- Purpose: an airtight joint between a suction duct, shaped as an upturned tray, and the flat floor that closes it from below.
- Tray rim, 1.6 mm wide. Outer corners from the middle of its front edge (x sideways, distance to the rear):
  - (±41, 0), radius 4 mm
  - (±41, 15), radius 8 mm
  - (±14, 80), radius 12 mm
- Screws on hard stops hold the rim 2.1 mm above the floor.
- Screw bosses 6 mm across stand at (±42, 29) and (±40, 79).
- 700 Pa of suction inside; filtered air, some fine dust; never opened by the user.
- 100,000 a year.

The screws fix the gap at 2.1 mm, so the seal only has to fill it. Foam 3 mm thick is squeezed by 0.9 mm, or 30 %. That evens out a moulded floor without lifting the duct off its stops. The foam must be closed-cell, such as soft EPDM: open cells squeezed by only 30 % still let air through.

I make the strip 4 mm wide and centre it on the 1.6 mm rim, with 1.2 mm to spare on each side. It is stuck to the floor before the duct comes down on it, and this margin covers the error of placing it by hand. Beside the front bosses about 2 mm remain free.

The strip is a closed loop in one piece. Straight lengths would be cheaper in foam but would leave butt joints at the corners, where air leaks. A steel-rule die cuts inner and outer outline in one stroke.

CAD program (CadQuery, mm):

```python
"""Duct gasket, drawn unsqueezed. The origin lies on the floor, 57 behind the middle of the tray's front edge; +y points to the front, +z up."""

import cadquery as cq

THIN = 1.6
FOAM_T = 3.0
FAN_Y = -110.0
DUCT = ((41.0, -53.0, 4), (41.0, -68.0, 8), (14.0, -133.0, 12))


def outline(*corners):
    """A polygon; a third number rounds that corner."""
    wire = cq.Wire.makePolygon([cq.Vector(x, y, 0) for x, y, _ in corners], close=True)
    face = cq.Face.makeFromWires(wire)
    for x, y, r in corners:
        corner = min(face.Vertices(), key=lambda v: (v.X - x) ** 2 + (v.Y - y) ** 2)
        face = face.fillet2D(r, [corner])
    return face.outerWire()


def duct_plan(out):
    corners = [*[(-x, y, r) for x, y, r in DUCT], *DUCT[::-1]]
    plan = outline(*[(x, y - FAN_Y, r) for x, y, r in corners])
    return cq.Workplane("XY").add(plan).toPending().offset2D(out)


gasket = duct_plan(1.2).extrude(FOAM_T).cut(duct_plan(-THIN - 1.2).extrude(FOAM_T))

result = gasket
```
